In a robot's neck one small actuator nods the head and a second turns it; this piece joins the two. Take as datum the point where the nod axis, which runs left to right, crosses the upright neck axis. The nod actuator's 17 mm horn faces left, with its face 8.5 mm to the right of the datum and three M2.5 threads on a 5.6 mm radius. Its case, 30 mm across and centred on the nod axis, begins 3.5 mm behind that face. The turn actuator is 30 mm across and stands upright on the neck axis, its underside 20.5 mm above the datum, with M2.5 threads on a 12.2 mm radius at 0, 90 and 270° and a 5 mm bore for cables. The head, about 1 kg, has its centre some 100 mm above the datum and sees shocks of 5 g. It nods 36° each way, over a torso that begins 16 mm below the datum, inside a sleeve of 49 mm bore. 3,000 a year.

Two faces at right angles have to be joined in little room, so the piece is an L: a shelf under the turn actuator and an upright plate on the nod horn. It is die-cast in A380, with the parting at the shelf's top face, so both walls leave the die without a slide.

Both are 5 mm thick. A 5 g shock on the head is 49 N; beside the horn, 91 mm below the head's centre, it bends the 26 mm wide upright to about 40 MPa. A380 yields at about 160 MPa, so the upright holds to some 19 g. That doesn't cover a fall: the head comes down from 1.1 m, and would need almost 60 mm to stop at 19 g, which a hard floor doesn't give. After a fall on the head, the yoke must be checked for bends and cracks, and replaced if it has any, before the robot runs again.

Where the upright's two faces meet the shelf, the load turns, and sharp inside corners would start cracks and wear the die. So both have fillets: 1.5 mm on the nod actuator's side, and 0.5 mm on the other, where the screw heads stand only 0.9 mm off the upright. The upright is 27.6 mm wide there, which ends the larger fillet 0.2 mm inside the shelf's rounded corners. The rubber collar of the cable hole's grommet bends 0.2 mm over the smaller one. At the upright's ends, 6 mm wide, a 5 g shock from ahead gives only some 5 MPa, and the toolmaker just breaks the die's edges.

The upright's lower end is rounded and stays within 13 mm of the nod axis, so it swings clear of the torso. The shelf's underside, 15.5 mm above that axis, clears the nod actuator's case by 0.5 mm, so the shelf can't grow downward. Only an 18 mm spot is milled, where the horn bears. The horn's screws are countersunk. Three clearance holes in the 31 mm square shelf take the other actuator's screws from below, and a 5 mm hole passes the cables.

CAD program (build123d, mm):

```python
"""Neck yoke."""

import math
from functools import cache
from typing import NamedTuple
from build123d import *

CUT = Mode.SUBTRACT
X, Y, Z = Vector(1, 0, 0), Vector(0, 1, 0), Vector(0, 0, 1)


def sin(degrees):
    return math.sin(math.radians(degrees))


def cos(degrees):
    return math.cos(math.radians(degrees))


def tan(degrees):
    return math.tan(math.radians(degrees))


def polar(radius, angle):
    return radius * cos(angle), radius * sin(angle)


NECK_YAW = Vector(0, 0, 47)
PITCH = {2: 0.4, 2.5: 0.45, 3: 0.5, 4: 0.7, 5: 0.8, 6: 1, 8: 1.25}
CLEAR = {2: 2.4, 2.5: 2.9, 3: 3.4, 4: 4.5, 5: 5.5}
SUNK_HEAD = 2.24  # ISO 10642: head diameter over thread size
DRILL_POINT = 140
LEAD_IN = 0.3
PILOT_PLAY = 0.04  # comes off the spigot


class Drilled(NamedTuple):
    place: Location  # the mouth; z points out of the metal
    d: float
    depth: float
    tap: float = 0  # length of the thread
    sink: float = 0  # diameter of the countersink
    ream: float = 0  # length reamed
    recess: tuple = None  # counterbore: diameter, depth


def facing(point, way, across=None):
    """A place whose z points that way."""
    return Plane(Vector(point), x_dir=across, z_dir=Vector(way)).location


def flipped(place):
    return place * Rot(180, 0, 0)


def ring_of(radius, angles, z=0):
    return [Pos(*polar(radius, a), z) for a in angles]


def sunk(place, size, thickness):
    return Drilled(place, CLEAR[size], thickness + 0.5, sink=SUNK_HEAD * size)


def turned(profile):
    """A solid of revolution about z through (radius, z) points."""
    points = [p for p, q in zip(profile, [*profile[1:], profile[0]]) if math.dist(p, q) > 1e-6]
    return Solid.revolve(Face(Wire.make_polygon([(r, 0, z) for r, z in points])), 360, Axis.Z)


def band(bore, outside, z0, z1):
    return [(bore / 2, z0), (outside / 2, z0), (outside / 2, z1), (bore / 2, z1)]


def hole_shape(hole, above=1):
    r = hole.d / 2
    core = r - PITCH[hole.d] / 2 if hole.tap else r - 0.1 * bool(hole.ream)
    sized = hole.tap or hole.ream
    mouth = [(r, above)]
    if hole.sink:
        mouth = [(hole.sink / 2 + above, above), (r, r - hole.sink / 2)]
    if hole.recess:
        mouth = [(hole.recess[0] / 2, above), (hole.recess[0] / 2, -hole.recess[1]), (r, -hole.recess[1])]
    step = [(r, -sized), (core, -sized)] if sized else []
    return hole.place * turned([(0, above), *mouth, *step, (core, -hole.depth), (0, -hole.depth - core / tan(DRILL_POINT / 2))])


def drill(holes):
    """Takes the holes out of the part that is being built."""
    add([hole_shape(hole) for hole in holes], mode=CUT)


REAR_SCREWS = (45, 135, 225, 315)
MOUNT_SCREWS = tuple(range(30, 360, 60))
HUB_SCREWS = (0, 120, 240)
HUB_PINS = (60, 180, 300)
OUTPUT_SCREWS = {size: [a + s * spread for a in HUB_SCREWS for s in (-1, 1)] for size, spread in (("Large", 25), ("Small", 27))}
DIE_INSIDE, DIE_OUTSIDE = 6, 12  # the draft rule's constants for aluminium: a face that shrinks onto the die, and one that shrinks off it
SEAT_DRAFT = 0.56  # only where a screw's head or a cover's boss bears on the cast face
EDGE_DRAFT = 2
CAST_STOCK = 0.3  # on a face that is milled
RECESS = 0.8  # the pilot recess for an output flange or a drive's tail
TAIL_T = 6
GATE_T = 2.6
CABLE_HOLE = 11.5  # a lead's plugs pass it


class Parting(NamedTuple):
    origin: Vector
    pull: Vector = Y
    lean: float = 0  # along the pull, for each mm of z

    @property
    def normal(self):
        return (self.pull - Z * self.lean).normalized()

    def under(self, point):
        return Vector(point) - self.pull * ((Vector(point) - self.origin).dot(self.normal) / self.pull.dot(self.normal))


class Seat(NamedTuple):
    place: Location  # the milled flat; z points out of the metal
    d: float
    height: float = 2
    bore: float = 0


class Casting(NamedTuple):
    blank: Part
    parting: Parting
    rings: tuple = ()  # (drive, place) of each housing that is screwed on by its face
    discs: tuple = ()  # of each output
    tails: tuple = ()  # of each drive that is screwed on by its end shield
    seats: tuple = ()
    holes: tuple = ()
    gate: tuple = ()  # a land where the runner is trimmed off: its middle, the way out, its width
    cores: tuple = ()  # hollows that pins of the die leave, open along the pull
    pockets: tuple = ()  # and open against it


def belt(circles):
    """The face inside a belt that runs anticlockwise round circles (x, y, radius)."""
    circles = list(circles)
    if sum(a[0] * b[1] - a[1] * b[0] for a, b in zip(circles, circles[1:] + circles[:1])) < 0:
        circles.reverse()
    if len(circles) == 1:
        return Pos(*circles[0][:2]) * Face(Wire.make_circle(circles[0][2]))
    runs, edges = [], []
    for (x0, y0, r0), (x1, y1, r1) in zip(circles, circles[1:] + circles[:1]):
        angle = math.degrees(math.atan2(y1 - y0, x1 - x0) - math.acos((r0 - r1) / math.hypot(x1 - x0, y1 - y0)))
        runs.append((Vector(x0, y0) + Vector(polar(r0, angle)), Vector(x1, y1) + Vector(polar(r1, angle)), angle))
    for (x, y, r), before, after in zip(circles, runs[-1:] + runs, runs):
        if r:
            edges.append(Edge.make_three_point_arc(before[1], Vector(x, y) + Vector(polar(r, before[2] + (after[2] - before[2]) % 360 / 2)), after[0]))
        edges.append(Edge.make_line(*after[:2]))
    return Face(Wire(edges))


def both(*circles):
    """The circles, then their mirror images on the way back."""
    return [*circles, *((-x, y, r) for x, y, r in circles[::-1] if x)]


def prism(place, circles, z0, z1):
    return place * Solid.extrude(Pos(0, 0, z0) * belt(circles), (0, 0, z1 - z0))


def flat(plane, circles, thickness, draft=EDGE_DRAFT):
    """A plate that lies on the parting."""
    with BuildPart() as plate:
        extrude(belt(circles), amount=abs(thickness), taper=draft)
    return plane * (plate.part if thickness > 0 else plate.part.mirror(Plane.XY))


def die_draft(depth, face=DIE_INSIDE):
    """Inside, 1.9 degrees at 25 deep and 1.2 at 60; half that outside."""
    return 57 / (face * math.sqrt(depth))


def wedge(parting, point, normal, thickness, height, drafts):
    """An endless wall along the pull: that thick at that height, and thickest at the parting. The drafts are its back's and its front's."""
    root, run, slopes = parting.under(point), normal.cross(parting.normal) * 400, [tan(draft) for draft in drafts]
    far = min(height + 0.9 * thickness / sum(slopes), 100)
    corners = [(s * (thickness / 2 + (height - abs(h)) * slope), s * h) for s, slope in zip((-1, 1), slopes) for h in (-far, 0, far)]
    return Solid.extrude(Face(Wire.make_polygon([root - run + normal * a + parting.pull * b for a, b in corners])), run * 2)


def upright(parting, place, span, circles, inside=(-1,), seat=0, past=0):
    """A plate that stands along the pull. At the place's origin, or so far past it, it lies between two heights of the place.
    inside: its faces that shrink onto the die, -1 for the lower; seat: the one that screw heads bear on."""
    plane, plate = Plane(place), prism(place, circles, span[0] - 2, span[1] + 2)
    box = (facing(parting.origin, parting.normal).inverse() * plate).bounding_box()
    drafts = [SEAT_DRAFT if s == seat else die_draft(max(box.max.Z, -box.min.Z), DIE_INSIDE if s in inside else DIE_OUTSIDE) for s in (-1, 1)]
    middle = plane.origin + plane.z_dir * (sum(span) / 2)
    return plate & wedge(parting, middle, plane.z_dir, span[1] - span[0], (middle - parting.under(middle)).length + past, drafts)


def sided(point, s):
    x, y, z = point
    return Vector(s * x, y, z)


def corners(blank, *points, sides=(1,)):
    """The inside corners that have their middles at those points."""
    edges = blank.edges()
    return [min(edges, key=lambda edge: (edge @ 0.5 - sided(p, s)).length) for s in sides for p in points if s > 0 or p[0]]


def ring_r(g):
    return g.d / 2 + 1.5


def ring_seats(g, place):
    """The flat for the screw heads, and the drive's seat."""
    return Seat(place * Pos(0, 0, g.face + g.ring), 2 * ring_r(g) + 0.6), Seat(flipped(place * Pos(0, 0, g.face)), g.d + 0.8, 3)


def ring_screws(g, place):
    return [sunk(place * p, g.mount[0], g.ring + 1) for p in ring_of(g.mount[1], MOUNT_SCREWS, g.face + g.ring)]


def disc_seat(g, place):
    return Seat(flipped(place), g.flange)


def disc_holes(g, place):
    """The cable's way and the dowel holes."""
    through = g.disc + g.pad + 1
    return [Drilled(flipped(place), CABLE_HOLE, through), *(Drilled(flipped(place * p), g.pins[0], through + 0.6, ream=through) for p in ring_of(g.pins[1], HUB_PINS))]


def disc_heads(g, place):
    return [place * Pos(*polar(g.output[1], a), g.disc + g.pad * (cos(a) > -0.5)) for a in OUTPUT_SCREWS[g.name]]


def disc_screws(g, place):
    size = g.output[0]
    return [sunk(p, size, g.disc + g.pad) if g.flush else Drilled(flipped(p) * Pos(0, 0, g.disc), CLEAR[size], g.disc + 1) for p in disc_heads(g, place)]


def tail_seat(g, place):
    return Seat(place * Pos(0, 0, g.end), g.d + PILOT_PLAY)


def tail_screws(g, place):
    return [sunk(flipped(place * p), 3, TAIL_T) for p in ring_of(g.rear_r, REAR_SCREWS, g.end - TAIL_T)]


def seat_shape(seat, lead_in=False):
    r = seat.d / 2
    mouth = [(r, RECESS - LEAD_IN), (r + 1, RECESS - LEAD_IN + 1), (r + 1, seat.height)] if lead_in else [(r, seat.height)]
    return seat.place * turned([(0, 0), (r, 0), *mouth, (0, seat.height)])


def as_cast(casting):
    with BuildPart() as raw:
        add(casting.blank)
        for core in (*casting.cores, *casting.pockets):
            add(core, mode=CUT)
        if casting.gate:
            middle, out, width = casting.gate
            with BuildSketch(Plane(middle, x_dir=casting.parting.pull, z_dir=out)):
                Rectangle(GATE_T, width)
            extrude(amount=-2.5)
    return raw.part


def at_x(x):
    """Sketches on it are in (y, z)."""
    return Plane.YZ.offset(x).location


SERVO_L = 17
HORN_D = 17
HORN_T = 3.5
SERVO_BORE = 5
HORN_SCREWS, CASE_SCREWS = ring_of(5.6, (0, 120, 240)), ring_of(12.2, (0, 90, 270))
HEAD_FOOT = -6
NOD_SERVO = facing(X * -8.5, X, -Z)  # in the neck
SHELF_Z, YOKE_T = NECK_YAW.Z + HEAD_FOOT - HORN_T - SERVO_L, 5


@cache
def neck_yoke_casting():
    parting = Parting(Z * SHELF_Z, Z)
    with BuildPart() as blank:
        add(flat(Plane(parting.origin), [(x, y, 9.5) for x, y in ((6, 6), (-6, 6), (-6, -6), (6, -6))], -YOKE_T))
        add(upright(parting, at_x(NOD_SERVO.position.X), (-CAST_STOCK, YOKE_T), both((3.5, 0, HORN_D / 2 + 1), (14, SHELF_Z - 1, 0))))
        for x, radius in ((NOD_SERVO.position.X, 1.5), (NOD_SERVO.position.X + YOKE_T, 0.5)):  # screw heads stand close to the second
            fillet(corners(blank, (x, 0, SHELF_Z - YOKE_T)), radius)
    return Casting(blank.part, parting, seats=[Seat(flipped(NOD_SERVO), HORN_D + 1)], gate=(Vector(15.7, 0, SHELF_Z - GATE_T / 2), X, 3),
                   holes=[*(sunk(NOD_SERVO * p * Pos(0, 0, YOKE_T), 2.5, YOKE_T) for p in HORN_SCREWS), Drilled(Pos(0, 0, SHELF_Z), SERVO_BORE, YOKE_T + 0.5),
                          *(Drilled(Pos(0, 0, SHELF_Z) * p, CLEAR[2.5], YOKE_T + 0.5) for p in CASE_SCREWS)])


casting = neck_yoke_casting()

with BuildPart() as frame:
    add(as_cast(casting))
    for g, place in casting.rings:
        add([seat_shape(seat) for seat in ring_seats(g, place)], mode=CUT)
        add(place * turned(band(0, g.spigot, g.face - 1, -1)), mode=CUT)
        drill(ring_screws(g, place))
    for g, place in casting.discs:
        add(seat_shape(disc_seat(g, place), True), mode=CUT)
        drill(disc_holes(g, place) + disc_screws(g, place))
    for g, place in casting.tails:
        add(seat_shape(tail_seat(g, place)), mode=CUT)
        drill(tail_screws(g, place))
    for seat in casting.seats:
        add(seat_shape(seat), mode=CUT)
    if casting.holes:
        drill(casting.holes)

result = frame.part
```
